- Removable cover for the points of toenail nippers, in a drawer or bag.
- Datum: pivot axis, tips toward +y, z = 0 at mid-thickness.
- The jaws and joint are 12 mm wide and up to 9 mm thick. From y = 19 the jaws taper to points at y = 33.
- A spring opens the jaws with about 140 Nmm; the cover must hold them within about 3 degrees of shut.
- Catch points, all below z = 0: the left jaw has a shoulder facing the pivot, at y = 8.3 where x = -4.75. The other lever's plate ends at y = 6.5. Under each jaw, a rebate in its outer side, below z = -2.3, deepens toward the tip and can guide a catch in.
- The necks spread from y = -4 at 31 degrees; the space between the handles is free behind y = -11.
- The handles rest on a table at z = -6.
- It comes off by thumb, at 15 N or less. Alcohol wipes. 100,000 a year.

It has to flex at every use and shrug off alcohol, so I choose polypropylene, injection moulded with walls of about 1 mm.

A pointed hood covers the jaws from y = 14 forward, and its side walls hold them against the spring. Inside, the nose lies at y = 34.3, clear of the tips. Behind the hood it becomes an open tray with a flat floor at z = -6, level with the handles. A 9.5 mm wide tab runs back between them to y = -21.3 for the thumb.

The left wall carries a barb that snaps in behind the jaw's shoulder. Its square back stops on the end of the other lever's plate, so the points never reach the nose. Its 38 degree ramp lets go under a pull; I estimate 4 to 10 N, to be tested. A pad on the right wall takes the side thrust.

Two windows in the floor, from y = -2 to 18, free the walls to spring. The mould also reaches through them to form barb and pad, so only the inside needs a side core.

CAD program (FreeCAD, mm):

```python
"""Cap."""

import FreeCAD as App
import Part
from FreeCAD import Vector
from math import cos, radians, sin, tan

THICK = 9
HALF = THICK / 2
HEAD = 6  # half the width of the head
NECK_ANGLE = 31
BLOCK_HALF = 6  # half the height of the handles at their ends, where they rest on the table
CAP = [(-11, 9.9, 6.2, 7.5, 2, 2), (-7, 8.3, 6.2, 7.5, 2, 2), (-2, 7.7, 6.2, 7.5, 2, 2), (4, 7.6, 6.2, 7.5, 2, 2),
       (10, 7.5, 6.1, 7.5, 2, 2), (14, 7.5, 5, 7.3, 2, 2.1), (17.5, 7.5, 4, 6.3, 2, 3), (22, 7.3, 3.7, 5.9, 2, 3.3),
       (26.5, 6.5, 3.6, 5.1, 2, 3.2), (30.5, 4.9, 3.5, 3.9, 2, 2.6), (33.3, 2.9, 3.4, 2.6, 1.6, 1.8), (35.2, 0.8, 3, 1.3, 0.6, 0.6)]
ROOM = [(-35, 9.2, 5.2, 6.7, 1, 2), (-11, 8.9, 4.9, 6.4, 1, 2), (-7, 7.2, 4.8, 6.3, 1, 2), (-2, 6.7, 4.7, 6.2, 1, 2),
        (10.5, 6.62, 4.6, 6.1, 1, 2), (14, 6.58, 3.6, 6, 1, 2), (17.5, 6.55, 2.6, 5, 1, 2), (20.5, 6.52, 2.55, 4.9, 1, 2),
        (23, 6.3, 2.5, 4.6, 1, 2.2), (27, 5.4, 2.45, 4, 1, 2.2), (30.5, 3.9, 2.4, 2.9, 1, 1.6), (32.8, 2.3, 2.35, 1.8, 0.8, 0.9),
        (34.3, 0.9, 2.3, 0.8, 0.6, 0.6)]
CAP_DRAFT = 1.5
RIM_Y, RIM_R = 14.3, 30  # mouth of the hood
FLARE_X = 8.9  # beyond this the walls end square to the necks
TAB_W, TAB_END, TAB_R = 9.5, -21.3, 12
FLOOR = BLOCK_HALF  # the tray lies on the table, as the handles do
WINDOW_IN, WINDOW_OUT, WINDOW_FROM, WINDOW_TO, WINDOW_R = 3.8, 6.4, -2, 18, 0.5
SHUT_OFF_X, SHUT_OFF_Y = 4.3, 5.7  # outside and ahead of these, the mould meets its side core on top of the barbs
BARBS = [(-1, 4.75), (1, 5.95)]  # side, and x of the tip
BARB_Y, BARB_LAND, BARB_RAMP, BARB_TOP = 6.7, 0.2, 38, -2.6


def rounded_wire(corners, radii):
    """A closed wire around the corners, each rounded to its own radius; 0 leaves it sharp."""
    bends = []
    for i, (corner, radius) in enumerate(zip(corners, radii)):
        if not radius:
            bends.append((corner, None, corner))
            continue
        back = (corners[i - 1] - corner).normalize()
        ahead = (corners[i + 1 - len(corners)] - corner).normalize()
        half_angle = back.getAngle(ahead) / 2
        reach = radius / tan(half_angle)
        middle = corner + (back + ahead).normalize() * (radius / sin(half_angle) - radius)
        bends.append((corner + back * reach, middle, corner + ahead * reach))

    edges = []
    for i, (start, middle, end) in enumerate(bends):
        if middle is not None:
            edges.append(Part.Arc(start, middle, end).toShape())
        edges.append(Part.LineSegment(end, bends[i + 1 - len(bends)][0]).toShape())
    return Part.Wire(edges)


def cap_loft(rows, ruled=False):
    """A body along y through rounded sections, which are widest at the rim of the tray."""
    lean = tan(radians(CAP_DRAFT))
    sections = []
    for y, half, depth, height, below, above in rows:
        low, high = half - depth * lean, half - height * lean
        corners = [(half, 0), (high, height), (-high, height), (-half, 0), (-low, -depth), (low, -depth)]
        radii = [0, above, above, 0, below, below]
        sections.append(rounded_wire([Vector(x, y, z) for x, z in corners], radii))
    return Part.makeLoft(sections, True, ruled, False, 8)


def cap_outside():
    rim = Part.makeCone(RIM_R, RIM_R - THICK * tan(radians(CAP_DRAFT)), THICK, Vector(0, RIM_Y + RIM_R, 0))
    # all that lies over the tray, behind the hood
    open_top = Part.makeBox(4 * HEAD, 2 * RIM_R, THICK, Vector(-2 * HEAD, -RIM_R, 0)).cut(rim)
    under = Part.makeBox(4 * HEAD, 4 * RIM_R, HEAD, Vector(-2 * HEAD, -2 * RIM_R, -FLOOR - HEAD))
    part = cap_loft(CAP).cut(open_top).cut(under)

    for side in (1, -1):  # ends of the flared walls
        angle = radians(side * NECK_ANGLE)
        forward = Vector(-sin(angle), cos(angle), tan(radians(CAP_DRAFT)))
        end = Part.makeBox(4 * HEAD, 4 * HEAD, HEAD, Vector(-2 * HEAD, -2 * HEAD, -HEAD))
        end.Placement = App.Placement(Vector(side * FLARE_X, CAP[0][0], 0), App.Rotation(Vector(0, 0, 1), forward))
        part = part.cut(end)

    tab = Part.makeCylinder(TAB_R, FLOOR / 2, Vector(0, TAB_END + TAB_R, -FLOOR))  # thumb tab
    tab = tab.common(Part.makeBox(TAB_W, 2 * TAB_R, FLOOR / 2, Vector(-TAB_W / 2, TAB_END, -FLOOR)))
    return part.fuse(tab)


def cap_room():
    """The inside, less its lower corners from the barbs forward: these are moulded through the windows."""
    part = cap_loft(ROOM, ruled=True)
    for side, _ in BARBS:
        x = side * (SHUT_OFF_X + HEAD / 2) - HEAD / 2
        part = part.cut(Part.makeBox(HEAD, 3 * HEAD, HALF, Vector(x, SHUT_OFF_Y, BARB_TOP - HALF)))
    return part


def cap_windows():
    """Both windows, each with the outline of its barb."""
    depth = FLOOR + BARB_TOP + 0.5
    windows = []
    for side, tip in BARBS:
        foot = BARB_Y + BARB_LAND + (WINDOW_OUT - tip) / tan(radians(BARB_RAMP))
        outline = [(WINDOW_IN, WINDOW_FROM), (WINDOW_OUT, WINDOW_FROM), (WINDOW_OUT, BARB_Y), (tip, BARB_Y),
                   (tip, BARB_Y + BARB_LAND), (WINDOW_OUT, foot), (WINDOW_OUT, WINDOW_TO), (WINDOW_IN, WINDOW_TO)]
        corners = [Vector(side * x, y, BARB_TOP) for x, y in outline[::side]]
        radii = [WINDOW_R if y in (WINDOW_FROM, WINDOW_TO) else 0 for _, y in outline[::side]]
        upper = rounded_wire(corners, radii)
        lower = upper.makeOffset2D(depth * tan(radians(CAP_DRAFT / 2)), 2).Wires[0]
        windows.append(Part.makeLoft([upper, lower.translated(Vector(0, 0, -depth))], True, True))
    return windows


result = cap_outside().cut(cap_room())
for window in cap_windows():
    result = result.cut(window)
result = result.removeSplitter()
Part.show(result)
```
